Hair winds round a brush roller, so its owner must lift it out by hand. At its idle end a 4 × 9 × 4 ball bearing sits on a journal; you design the cap that holds this bearing in the brush frame and stays on the roller when it comes out.

Distances run outward from the roller's end face. The bearing lies from 4 to 8, and the journal ends at 8. The roller's own flange ends at 2. The frame's end wall stands from 5.7 to 7.5 and has a slot 13.2 mm wide, open below, with a round top. A block on the removable guard, from 5.8 to 8.2, holds the cap up from beneath, 6.5 mm below the axis. The load is up to 15 N across the axis. Nothing limits the length outward to 12. Dust and hair; 60,000 a year.

The cap slides into its slot at every cleaning, so I take acetal, which slides easily and keeps its shape under a press fit. It is a plain turned shape that leaves a two-part mould without slides.

The bore is 8.94 mm, a light press on the bearing's 9 mm ring, so the cap comes out with the roller. A lead-in eases the pressing. A step at 8 mm meets only the outer ring and leaves 0.6 mm in front of the journal's end.

The barrel is 13 mm across: 0.1 mm of play each side in the slot, and a 2 mm wall round the bearing. A flange 18 mm across lies just inside the frame's wall and keeps the cap from moving outward. The outer end is closed against hair.

The part in build123d (millimetres):

```python
"""Bearing cap."""

from build123d import *

def poly(points, r=0):
    turn = sum(a[0] * b[1] - a[1] * b[0] for a, b in zip(points, [*points[1:], points[0]]))
    with BuildSketch() as outline:
        Polygon(*(points if turn > 0 else points[::-1]), align=None)
        if r:
            fillet(outline.vertices(), r)
    return outline.sketch


with BuildPart() as cap:
    with BuildSketch(Plane.XZ):
        add(poly([(4.47, 4), (4.7, 3.6), (9, 3.6), (9, 5.2), (6.5, 5.2), (6.45, 10), (0, 10), (0, 8.6), (3.6, 8.6), (3.6, 8), (4.47, 8)]))
    revolve(axis=Axis.Z)

result = cap.part
```
